- A 12 mm galvanised earth rod is stowed on a trailer by pushing it, point first, across the hollow mast. This piece leads it through.
- Mast: 50.8 mm square steel tube, 4.8 mm wall, upright. Datum is its centreline.
- The rod crosses from one side wall to the other, sloping down at 31° to the horizontal, in the mast's middle plane.
- A 6 mm solar lead hangs inside the mast, its nearest surface 13.4 mm in front of the middle plane. The point must never touch it.
- Nothing may stand out from the mast's side faces.
- The rod and its hammer weigh about 5 kg and shake in tow.
- Rain runs down the rod.
- 150 a year.

A blind crossing past a cable calls for a closed passage, so this is a tube rather than two holes. I use 21.3 × 2 mm S235 pipe, sawn with both ends at 31°.

Its 17.3 mm bore is 5.3 mm wider than the rod, so the point finds its way in easily. Its outside reaches 10.65 mm in front of the mast's middle, which keeps 2.7 mm from the lead.

The length along the axis is 50.8 / cos 31° = 59.3 mm, so the mitred ends finish level with the mast's faces. Each end is welded all round and dressed flush. This closes the mast against water from the rod and restores some of the wall that the slanted hole removes. It is powder coated with the mast.

The model, in CadQuery:

```python
"""Rod sleeve. Leads the ground rod's point across the mast and keeps it off the panel's lead, which passes in front of it. Welded at both ends and dressed flush.
Origin in the middle of the sleeve, on the mast's centreline; z runs up the sleeve's 31 degree slope, not up the mast, and x points to its upper side."""

from math import cos, radians
import cadquery as cq

TUBE = 50.8
RACK_PIPE = (21.3, 2)
ROD_SLOPE = 31
ROD_SLEEVE_L = TUBE / cos(radians(ROD_SLOPE))

width, wall = RACK_PIPE

# The mast's two sides, sloped as the sleeve sees them, mitre its ends
mast = (
    cq.Workplane("XY")
    .box(4 * width, 4 * width, TUBE)
    .rotate((0, 0, 0), (0, 1, 0), -ROD_SLOPE)
)

result = (
    cq.Workplane("XY")
    .circle(width / 2)
    .circle(width / 2 - wall)
    .extrude(ROD_SLEEVE_L / 2 + width, both=True)
    .intersect(mast)
)
```
